- Closes the lamp bay of a spectrophotometer. A technician removes it with a screwdriver to change lamps, which must then be off.
- Datum: top of a fixed bracket with an M6 thread; x rearward, y left, z up. The screw's head is 12 across.
- Bay: x −95 to 60, y −168.5 to 48.5, but from y −173.5 ahead of x −26; its floor is at z −79.
- The mains inlet's housing stands in the bay's left rear corner: x from 46, y from 34.5, up to z −48.
- Slots in that floor, 3.6 across and 22 deep: one 16 long at x −13, y −166.6; two 31 long at x 58.1, y −114 and −13.
- Lamp switch at x 31, y −153: its plunger must be held down at z −70.
- The sample lid's hinge rod, 4 across, ends at x −71, y 48.6, z 36, and must not slide out.
- About 3.5 l/s of air leaves rearward, at up to 64 °C. Touchable faces: 60 °C at most.
- Must survive a 20 N upward tug at its right edge, and 70% ethanol.
- 2,000 a year.

Air at 64 °C passes through this cover, so it is moulded in PC-ABS V0, which stays stiffer when hot than plain ABS. Walls are 3 thick.

- **Holding:** three tongues, 2.9 thick and 20.5 long, drop into the slots and take sideways loads. One screw holds the cover down, so one screw frees it.
- **Tug:** the cover's left end has nothing under it, as it is notched clear of the mains inlet's housing. Pulled at the right edge, the cover levers on the rim of the screw's recess, which is 25 across and rests on the bracket. The screw sees up to 20 × 185.5/12.5 = 297 N. Under its head that is 297/69 mm² = 4.3 MPa, which the plastic bears easily.
- **Lamps off:** a rib 1.4 thick presses the switch's plunger, and lifts away with the cover.
- **Vents:** three, each 42 wide and open over 9 of its height, give 1,130 mm², so the air leaves at about 3 m/s. All face the rear, so one slide forms them.
- **Rod:** a tab stands 0.8 from its end.

Thirteen shallow grooves cross the top. The surface round the vents could pass 60 °C in a 40 °C room, and is to be tested.

The part in build123d (millimetres):

```python
"""Lamp cover. The brief's datum, the bracket's top at the screw, lies at (309, -54, 184) here; the axes run the same way."""

from functools import cache
from math import cos, radians, sin
from build123d import *

WALL, DRAFT, EDGE, CORNER, GAP = 3, 1, 4, 5.5, 0.6
COVE, ROOT, RIB_ROOT = 2, 1.5, 1  # inside radii: behind the case's rounded edges, between walls, at ribs, bosses and thin walls
HALF, REAR_HALF, BOW, REAR = 227.5, 222.5, 38, 369
PART = 83
RAIL = 105
TOP = 230
SLOPE, CROWN_X, CROWN_R = 23, 240, 200
STEP_RIGHT, STEP_LEFT = 283, 329  # the crown ends at a wave between these
SHELF = [(265, 205), (296, 201), (327, 187), (348, 180.5), (375, 178.5)]
SEAM = 214
BAY_Y = -5.5
TROUGH_X, TROUGH_HALF, TROUGH_FLOOR = 252, 203, [(212, 226.6), (232, 228.4), (262, 222.5)]
INLET_Y = 13.5
INLET_X = 373
INLET_FRAME = (42, 136)
TONGUES = [(296, -REAR_HALF, -90, 16), (REAR, -168, 0, 31), (REAR, -67, 0, 31)]  # x, y, facing, width
GROOVES, GROOVE_Y, GROOVE_PITCH = 13, -115, 15.6
VENTS = [(-185, 42, 205, 222.9), (-140, 42, 204.5, 222.5), (-95, 42, 204, 221.7)]  # y, width, sill, head
COVER_SCREW = (309, -54, 187)
SWITCH_AT, PLUNGER = (340, -207, RAIL - WALL), 12  # lifting the cover by its switch's travel cuts both lamps off
HINGE_X = 238
HINGE_Z = 220
LEAF_START, LEAF_TIP = 12, (TROUGH_X, 223.5)  # for the sample lid's rear flap, not for this cover
SCOOP = 6.5
SCOOP_R = 200
SCOOP_ANGLE = 171
FINE = 0.5


def polar(r, angle):
    return Vector(r * cos(radians(angle)), r * sin(radians(angle)))


STAY_TOP = COVER_SCREW[2] - WALL


def outline(points, r=0):
    wire = Wire.make_polygon(points)
    face = Face(wire.fillet_2d(r, wire.vertices()) if r > 0 else wire)
    return face if face.normal_at().Z > 0 else outline(points[::-1], r)


def rect(x0, x1, y0, y1, r=0, grow=0):
    return outline([(x0 - grow, y0 - grow), (x1 + grow, y0 - grow), (x1 + grow, y1 + grow), (x0 - grow, y1 + grow)], r and r + grow)


def patch(x, y, length, width, r=0, grow=0):
    return rect(x - length / 2, x + length / 2, y - width / 2, y + width / 2, r, grow)


def disc(d, x=0, y=0):
    return Face(Wire.make_circle(d / 2, Plane((x, y, 0))))


def grown(face, by):
    return Face(face.face().outer_wire().offset_2d(by, Kind.INTERSECTION)) if by else face


def drafted(face, z0, z1, draft=DRAFT):
    """The outline drawn from level z0 to z1, narrowing on the way by the draft."""
    solid = Solid.extrude(face.face().moved(Pos(0, 0, z0)), (0, 0, z1 - z0))
    sides = [f for f in solid.faces() if abs(f.normal_at().Z) < 0.5]
    return solid.draft(sides, Plane((0, 0, z0), z_dir=(0, 0, z1 - z0)), draft) if draft else solid


def pad(face, z0, z1, draft=0):
    add(drafted(face, z0, z1, draft))


def pocket(face, z0, z1, draft=0):
    add(drafted(face, z0, z1, draft), mode=Mode.SUBTRACT)


def inside_corners(width):
    """The sharp inside edges that are this long, and whose two faces are this wide."""
    sides = {}
    for face in faces():
        for edge in face.edges().filter_by(lambda e: e.length > width):
            normal = face.normal_at(edge @ 0.5)
            sides.setdefault(edge, []).append((face, normal, normal.cross(edge % 0.5)))
    hollow = [edge for edge, pair in sides.items() if pair[0][1].dot(pair[-1][2]) > 0.75]
    return ShapeList(e for e in hollow if all(face.distance_to(e @ 0.5 + way * k) < k / 15 for face, _, way in sides[e] for k in (width / 2, width)))


def across(face, y0=-260, y1=260):
    """An outline in x and z, drawn along y."""
    return Solid.extrude(face.face().moved(Pos(0, y0) * Plane.XZ.location), (0, y1 - y0, 0))


def under(edges):
    """All that lies under a line in x and z."""
    a, b = edges[0] @ 0, edges[-1] @ 1
    return Face(Wire([*edges, *Wire.make_polygon([b, (b.X, 0), (a.X, 0), a], close=False).edges()]))


@cache
def plan(t, scooped=False):
    with BuildSketch() as s:
        with BuildLine():
            front = ThreePointArc((0, HALF), (-BOW, 0), (0, -HALF))
            right = Line(front @ 1, (STEP_RIGHT, -HALF))
            hollow = TangentArc(right @ 1, ((STEP_RIGHT + STEP_LEFT) / 2, 0), tangent=(0, 1))
            full = TangentArc(hollow @ 1, (STEP_LEFT, HALF), tangent=hollow % 1)
            Line(full @ 1, front @ 0)
        make_face()
        if scooped:  # fingers reach under the lid's edge here
            centre = front.arc_center + polar(front.radius + SCOOP_R - SCOOP, SCOOP_ANGLE)
            add(disc(2 * SCOOP_R, centre.X, centre.Y).rotate(Axis(centre, (0, 0, 1)), 180), mode=Mode.SUBTRACT)
            fillet(s.vertices().filter_by_position(Axis.X, -BOW, -1), SCOOP_R / 2)
    return grown(s.face(), -t)


@cache
def crown(t, scooped=True, leaf=False):
    """The case's rounded top; leaf shapes it for the sample lid's rear flap, not for this cover."""
    centre, r = Vector(CROWN_X, TOP - CROWN_R), CROWN_R - t
    arc = Edge.make_three_point_arc(*(centre + polar(r, 90 + a) for a in (SLOPE, SLOPE - 5, LEAF_START if leaf else -30)))
    tail = [Edge.make_tangent_arc(arc @ 1, arc % 1, LEAF_TIP)] if leaf else []
    with BuildPart() as p:
        pad(plan(t, scooped), PART, TOP + 5, DRAFT)
        add(across(under([Edge.make_line(arc @ 0 - polar(250, SLOPE), arc @ 0), arc, *tail])), mode=Mode.INTERSECT)
        fillet([e for e in p.edges() if e.center().Z > PART + 1 and not (abs(e.center().Y) < TROUGH_HALF and abs((e % 0.5).Z) > 0.9)], max(EDGE - t, COVE))
    return p.part


def trough(t):
    floor = Edge.make_three_point_arc(*((x, z - t) for x, z in TROUGH_FLOOR))
    with BuildPart() as p:
        with BuildSketch() as s:
            add(rect(SEAM + 3, TROUGH_X, -TROUGH_HALF, TROUGH_HALF, grow=t))
            fillet(s.vertices().group_by(Axis.X)[0], 20 + t)
            fillet(s.vertices().group_by(Axis.X)[-1], 12 + t)
        pad(s.face(), TOP + 1, TOP - 15, 5)
        add(across(under([floor])), mode=Mode.SUBTRACT)
    return p.part


@cache
def shelf(t):
    return across(under([Edge.make_spline([Vector(x, z - 1.05 * t) for x, z in SHELF])]))


@cache
def hull(t):
    with BuildPart() as p:
        pad(rect(SHELF[0][0] + 1, REAR, -REAR_HALF, REAR_HALF, CORNER + 0.7 * t, -t), PART, 210, DRAFT)
        add(shelf(t), mode=Mode.INTERSECT)
        fillet(p.faces().sort_by(Axis.Z)[-1].edges(), max(WALL - t, COVE))
        add(crown(t))
        add(trough(t), mode=Mode.SUBTRACT)
    return p.part


def inlet_frame(t, depth=22):
    return patch(INLET_X + 4 - depth / 2, INLET_Y, depth, 66, grow=-t)


def vents():
    """Each vent is a recess in the crown's rear face, open over a baffle."""
    cuts = []
    for y, width, sill, head in VENTS:
        for low, depth in ((sill, 4.3), (head - 9, 7.5)):
            way_out = drafted(rect(y - width / 2, y + width / 2, low, head), STEP_RIGHT - 12, STEP_RIGHT + 12, -DRAFT).moved(Plane.YZ.location)
            cuts.append(way_out - drafted(plan(depth), PART, TOP))
    return cuts


@cache
def cover_skin(t):
    with BuildPart() as p:
        add(hull(t))
        pocket(disc(19 + 2 * t, *COVER_SCREW[:2]), COVER_SCREW[2] - t, 203, -2)
    return p.part


def vent_baffle():
    (first, width, _, _), (last, _, sill, _) = VENTS[0], VENTS[-1]
    block = drafted(rect(STEP_RIGHT - 20, STEP_RIGHT + 12, first - width / 2, last + width / 2, grow=2), sill - 2, TOP, -DRAFT)
    return (block & crown(1)) - drafted(plan(6.3), PART, TOP)


def cover_notch():
    return drafted(inlet_frame(-2.5), RAIL - 1, INLET_FRAME[1] + 1, 2.5)


with BuildPart() as p:
    add(cover_skin(0))
    add(cover_skin(WALL), mode=Mode.SUBTRACT)
    add(drafted(rect(SEAM + GAP, 400, -260, BAY_Y - GAP), RAIL, TOP + 5, 0), mode=Mode.INTERSECT)
    fillet(inside_corners(2 * WALL), ROOT)
    add(vent_baffle())
    pad(patch(HINGE_X, BAY_Y - GAP - 1.3, 12, 2.4), HINGE_Z + 6, HINGE_Z - 5, FINE)  # keeps the hinge rod in
    add([cover_notch(), *vents()], mode=Mode.SUBTRACT)
    pocket(disc(7.5, *COVER_SCREW[:2]), COVER_SCREW[2], STAY_TOP)
    x, y, z = SWITCH_AT
    add(drafted(rect(x - 0.7, x + 0.7, -REAR_HALF, y + 4), z + PLUNGER, 200, -FINE) & cover_skin(WALL / 2))  # presses the switch
    fillet(inside_corners(2.5 * WALL), RIB_ROOT)
    with BuildPart(mode=Mode.SUBTRACT):
        with Locations((0, GROOVE_Y)), GridLocations(0, GROOVE_PITCH, 1, GROOVES):
            pad(rect(270, 361, -2.5, 2.5, 2.4), 170, 210)
        add([shelf(1), drafted(plan(-1), PART, TOP)], mode=Mode.SUBTRACT)
    for x, y, facing, width in TONGUES:
        with Locations(Pos(x, y) * Rot(0, 0, facing)):
            pad(patch(-1.9, 0, 2.9, width - 0.8), RAIL, PART + 1.5, DRAFT)

result = p.part
```
